A fishing drone stands on four splayed legs, so we need 24,000 a year.

Measure along the leg's axis from the foot's centre. The foot is a tough rubbery moulding with a 6.9 mm bore from 6.5 to 21 mm, and a 2 mm cross pin at 9.5. The other end is glued into a rigid plastic socket under the hull. Its mouth is at 106.1 mm, and its bore is 12 mm deep and 7.05 across at the floor.

The axis leans 33.5° from upright, which puts the foot 58.5 mm sideways from the socket's mouth. In a hard landing the ground pushes up on the foot with 33 N. The legs stand in wet sand and salt water, and every gram costs flight time.

The landing bends the leg most where it enters the socket: 33 N x 58.5 mm = 1,930 N mm. The two bores ask for about 7 mm outside. A tube with a 1 mm wall has a section modulus of 24.9 mm³, so it sees 78 MPa. 6061-T6 yields at about 276, which leaves room for a landing on two feet, at 156.

Drawn aluminium tube is a stock item. It only needs sawing, one drilled hole and anodising against salt, and the leg weighs under 6 g.

The length runs from the foot's bore end at 6.5 to the socket's floor at 118.1, so it is 111.6 mm. The tube is 0.1 larger than the foot's bore, which grips it, and 0.05 smaller than the socket's, which leaves room for glue.

A 2.05 mm hole goes through both walls, 3 mm from the lower end, for the foot's pin.

The part in build123d (millimetres):

```python
"""Leg."""

from functools import cache
from build123d import *

PIN_D = 2
LEG_EXIT, FOOT_AT, FOOT_R = (78.5, 73.2, 97), (130.5, 100), 8.5
LEG_D = 7
LEG_WALL = 1
LEG_IN_SOCKET = 12
LEG_SHORT = 6.5
FOOT_PIN = 9.5
LEG_PIN_HOLE = PIN_D + 0.05
LEG_WAY = Vector(*FOOT_AT, FOOT_R) - Vector(LEG_EXIT)
LEG_L = round(LEG_WAY.length + LEG_IN_SOCKET - LEG_SHORT, 1)


def level(z, down=False):
    return Plane((0, 0, z), (1, 0, 0), (0, 0, -1 if down else 1))


def sleeve(outer, bore, z0, z1, edge=0):
    with BuildPart() as part:
        with BuildSketch(level(z0)):
            Circle(outer / 2)
            Circle(bore / 2, mode=Mode.SUBTRACT)
        extrude(amount=z1 - z0)
        if edge:
            chamfer(part.edges().filter_by(GeomType.CIRCLE), edge)
    return part.solid()


@cache
def make_leg():
    """From the foot's end up."""
    with BuildPart() as part:
        add(sleeve(LEG_D, LEG_D - 2 * LEG_WALL, 0, LEG_L))
        with Locations(Plane.YZ), Locations((0, FOOT_PIN - LEG_SHORT)):
            Hole(LEG_PIN_HOLE / 2)
    return part.solid()


result = make_leg()
```
